- Passes the push and pull of an M8 rod to a 20 mm crossbar that turns three live switch blades.
- Datum: crossbar axis, at the middle blade.
- The rod comes in on the centre line. It needs a clamped, adjustable seat, and its end may poke 20 mm past that seat towards the crossbar.
- The middle blade's live parts reach 22 mm to either side, and its tip up to 92 mm from the crossbar towards the rod. The outer blades' parts begin 63 mm from the centre. Keep 12 mm of air to all of them.
- The crossbar turns in the part by some tens of degrees.
- Force: 0.9 kN each time the switch closes, 2.45 kN when the contacts are dry. No lasting bend.
- 6,000 a year.

The load arrives in the middle, just where the live blade stands, so the part must straddle it: a U with an eye at the end of each leg. The legs' faces lie 37 and 43 mm from the centre, between the middle and outer blades. The bridge's inner face is 137 mm from the crossbar, which keeps the rod's end at least 25 mm from the blade's tip.

The bridge decides the section. As a simple beam 80 mm long, 2,450 N bends it with 49 N m. A strip 32 x 6 mm, less the 8.4 mm rod hole, has 142 mm³, so it sees 346 MPa. That calls for S355MC, with a yield of 355 MPa, which also takes the 8 mm inside bends without cracking.

Round eyes with 20.2 mm holes let the crossbar turn. The part is pierced, trimmed and bent in a progressive die, then zinc plated.

The part in CadQuery (millimetres):

```python
"""Fork."""

import cadquery as cq

M8_HOLE = 8.4
CROSSBAR_HOLE = 20.2
FORK_L, FORK_SPAN, FORK_R = 143, 86, 8
FORK_W, FORK_T = 32, 6

# The space between the legs, open towards -X
gap = (
    cq.Workplane("XY")
    .box(
        FORK_L - FORK_T + FORK_W,
        2 * FORK_W,
        FORK_SPAN - 2 * FORK_T,
        centered=(False, True, True),
    )
    .translate((-FORK_W, 0, 0))
    .edges("|Y and >X")
    .fillet(FORK_R)
)

fork = (
    cq.Workplane("XY")
    .moveTo(0, -FORK_W / 2)
    .lineTo(FORK_L, -FORK_W / 2)
    .lineTo(FORK_L, FORK_W / 2)
    .lineTo(0, FORK_W / 2)
    .threePointArc((-FORK_W / 2, 0), (0, -FORK_W / 2))
    .close()
    .moveTo(0, 0)
    .circle(CROSSBAR_HOLE / 2)
    .extrude(FORK_SPAN / 2, both=True)
    .edges("|Y and >X")
    .fillet(FORK_R + FORK_T)
    .cut(gap)
    .faces(">X")
    .workplane(origin=(FORK_L, 0, 0))
    .hole(M8_HOLE, FORK_T)
)

result = fork
```
